One end of an air-driven slide needs a part that holds its guide rods and cylinder tube and feeds them with air. Datum: the block's inner face and the tube's axis.
- Tube end: 16 mm spigot on the axis. Guide rods: 12 mm, 38 mm above and below. Tube and lower rod carry O-rings; each needs an M5 port for 5 bar air, away from the slide.
- All three reach 9.3 mm or less past the inner face.
- Mounting plate: 18 mm behind the axis, reaching 24 mm outward from the inner face. It has M5 threads 7.5 mm out, at heights ±19, and 4 mm dowels standing 6 mm proud at ±50.
- The carriage must stop 9 mm short of the inner face, adjustably. Its end face spans 22 mm in front of the axis to 16 behind, with holes of 14 mm round the rods and 20 mm round the tube, and screw heads at heights ±21.
- The carriage's blow on the stop peaks near 400 N. Twenty a year.

Three bores must line up with the far end of the slide, so the block is milled from 6061 bar with all its seats bored in one set-up. It measures 15 x 36 x 116 mm. The seats are 9.5 mm deep, so rods and tube don't bottom, and a 0.5 mm lead-in lets the O-rings enter uncut. The remaining 5.5 mm takes the M5 ports, straight into the seats.

An M6 thread right through carries the stop screw, 12 mm in front of the axis and 29 mm up. There an 8 mm pad lands on plain carriage face, 4 mm clear of the rod's hole. The blow's 400 N acts 30 mm from the plate. Prying over the block's edge, 7.5 mm from the screws, it pulls 1,600 N, or 800 N on each M5, which they hold. Their heads sit in counterbores 9 mm deep at the front. Two reamed holes take the dowels, so the block goes back where it was.

The part in CadQuery (millimetres):

```python
"""Right block."""

import cadquery as cq

CLEAR = {2: 2.4, 3: 3.4, 4: 4.5, 5: 5.5, 6: 6.6, 8: 9}
SINK = {2: 4.3, 3: 6.2, 4: 7.8, 5: 9.5, 6: 11}
LEAD_IN = 0.5
DOWEL_PLAY, REAM_STOCK, REAM_RUN_OUT = 0.02, 0.2, 1.5
ROD_D = 12
ROD_Z = 38
BLOCK_D = 36
BLOCK_H = 116
RIGHT_T = 15
SEAT_DEEP = 9.5
SPIGOT_D = 16
BLOCK_BOLT_Z = 19
BLOCK_DOWEL_D, BLOCK_DOWEL_L, BLOCK_DOWEL_Z = 4, 12, 50
STOP_Y = -12
STOP_Z = 29

inner = cq.Workplane("YZ")
outer = cq.Workplane("YZ", origin=(RIGHT_T, 0, 0))
front = cq.Workplane("XZ", origin=(RIGHT_T / 2, -BLOCK_D / 2, 0))
back = cq.Workplane("XZ", origin=(RIGHT_T / 2, BLOCK_D / 2, 0))
dowels = [(0, -BLOCK_DOWEL_Z), (0, BLOCK_DOWEL_Z)]
dowel_deep = BLOCK_DOWEL_L / 2 + 0.5

# Its inner face lies on x = 0. The O-rings of the tube and of the hollow lower rod seal in its seats.
right = inner.rect(BLOCK_D, BLOCK_H).extrude(RIGHT_T)

# Fitting bores with a lead-in
right = (
    right.copyWorkplane(inner)
    .pushPoints([(0, -ROD_Z), (0, ROD_Z)])
    .circle(ROD_D / 2)
    .cutBlind(SEAT_DEEP)
    .copyWorkplane(inner)
    .circle(SPIGOT_D / 2)
    .cutBlind(SEAT_DEEP)
    .faces("<X")
    .edges("%CIRCLE")
    .chamfer(LEAD_IN)
)

right = (
    right.copyWorkplane(inner)
    .pushPoints([(STOP_Y, STOP_Z)])
    .circle(6 / 2)
    .cutBlind(RIGHT_T)
    .copyWorkplane(front)
    .pushPoints([(0, -BLOCK_BOLT_Z), (0, BLOCK_BOLT_Z)])
    .cboreHole(CLEAR[5], SINK[5], 9)
)

# Blind dowel holes, with their pilots drilled deeper
right = (
    right.copyWorkplane(back)
    .pushPoints(dowels)
    .circle((BLOCK_DOWEL_D + DOWEL_PLAY) / 2)
    .cutBlind(dowel_deep)
    .copyWorkplane(back)
    .pushPoints(dowels)
    .circle((BLOCK_DOWEL_D - REAM_STOCK) / 2)
    .cutBlind(dowel_deep + REAM_RUN_OUT)
)

# M5 air ports
right = (
    right.copyWorkplane(outer)
    .pushPoints([(0, -ROD_Z), (0, 0)])
    .circle(5 / 2)
    .cutBlind(-(RIGHT_T - SEAT_DEEP))
)

result = right
```
